A wash cabinet of up to 1.3 t empty is lifted by forklift from one long side. This part is the plinth member on that side, 40 a year.

Measure from the plinth's front outer corner at floor level. The plinth is 1,930 long and 120 high. Its end members, channels 50 deep, stop 3 short of your outer face with open ends that you must close. The tank's side sheet stands on top of you, 25 in from the outer face.

The forks are up to 150 wide and 50 thick, 800 between centres, at 565 and 1,365 along the plinth. They pass under three lengthwise bearers, whose undersides are 87 above the floor, and each lifts up to 6.4 kN. Feet under the bearers stand at 120 to 160, 840 to 880 and 1,645 to 1,685. In service, allow 11.4 kN spread along the part. The floor is often wet with detergent.

Two things shape this member: it closes the corners of the plinth, and it lets the forks in. It is a channel 120 high with 50 mm flanges, laser-cut and folded from 3 mm S235, and painted once the plinth is welded.

The web runs the full 1,930, but the flanges stop 50 short of each end. There the end members' own flanges take over, and the bare web covers their open ends. The tank's side sheet stands halfway across the top flange.

Each fork opening is 180 × 80, which leaves a 150 × 50 fork 15 at each side and 30 in height. Its top edge is 97 above the floor, 10 higher than the bearers' undersides. With the edge level with them, at 87, a level fork would meet web and bearers together, and one that droops toward its tip would lift by this thin web first. The nearest bearer begins 435 in from the outer face, so the bearers take the load first from any fork that droops by less than 10 in 435, or 1.3 degrees. Below each opening 17 mm of web remains, and with the bottom flange it keeps the channel in one piece. The openings' corners have a radius of 8. Both openings lie well clear of the feet.

The part in build123d (millimetres):

```python
"""Far plinth side."""

from build123d import *

X, Y, Z = Vector(1, 0, 0), Vector(0, 1, 0), Vector(0, 0, 1)
CUT = Mode.SUBTRACT
LENGTH = 1930
PLINTH_Z = 120
PLINTH_T, PLINTH_FLANGE = 3, 50
FORK_X = (565, 1365)


def outline(*points):
    return Face(Wire.make_polygon(points))


def folded(path, t):
    """The section of bent sheet: one face follows the path, the metal lies to its left, bends have an inner radius of t."""
    front = [Vector(p) for p in path]
    ways = [(b - a).normalized() for a, b in zip(front, front[1:])]
    left = [Z.cross(w) for w in ways]
    back = [p + (m + n) * (t / (1 + m.dot(n))) for p, m, n in zip(front, left[:1] + left, left + left[-1:])]
    face = outline(*front, *back[::-1])
    for k in range(1, len(front) - 1):
        outer, inner = (front[k], back[k]) if ways[k - 1].cross(ways[k]).Z > 0 else (back[k], front[k])
        for corner, radius in ((inner, t), (outer, 2 * t)):
            face = face.fillet_2d(radius, [face.vertices().sort_by_distance(corner)[0]])
    return face


def along(axis, span, section, mode=Mode.ADD):
    """Extrudes a section over a span of one axis; it is drawn in the other two, in the order x, y, z."""
    plane, way = {"x": (Plane.YZ, X), "y": (Plane.XZ, Y), "z": (Plane.XY, Z)}[axis]
    extrude(Pos(way * span[0]) * (plane * section), span[1] - span[0], dir=way, mode=mode)


def block(x, y, z, mode=Mode.ADD):
    """A box over a span of each axis."""
    with Locations((sum(x) / 2, sum(y) / 2, sum(z) / 2)):
        Box(*(abs(b - a) for a, b in (x, y, z)), mode=mode)


def plinth_section():
    return folded([(PLINTH_FLANGE, PLINTH_Z), (0, PLINTH_Z), (0, 0), (PLINTH_FLANGE, 0)], PLINTH_T)


def make_near_plinth_side():
    relief = PLINTH_FLANGE - PLINTH_T
    with BuildPart() as channel:
        along("x", (PLINTH_FLANGE, LENGTH - PLINTH_FLANGE), plinth_section())
        block((0, LENGTH), (0, PLINTH_T), (2 * PLINTH_T, PLINTH_Z - 2 * PLINTH_T))
        for x in ((0, relief), (LENGTH - relief, LENGTH)):  # only the web runs on, and closes the end channels
            block(x, (0, PLINTH_T), (0, PLINTH_Z))
    return channel.part


with BuildPart() as channel:
    add(make_near_plinth_side())
    with BuildSketch(Plane.XZ):  # fork openings; their top edge is 10 above the bearers' undersides
        with Locations(*[(x, 57) for x in FORK_X]):
            RectangleRounded(180, 80, 8)
    extrude(amount=-PLINTH_T, mode=CUT)

result = channel.part
```
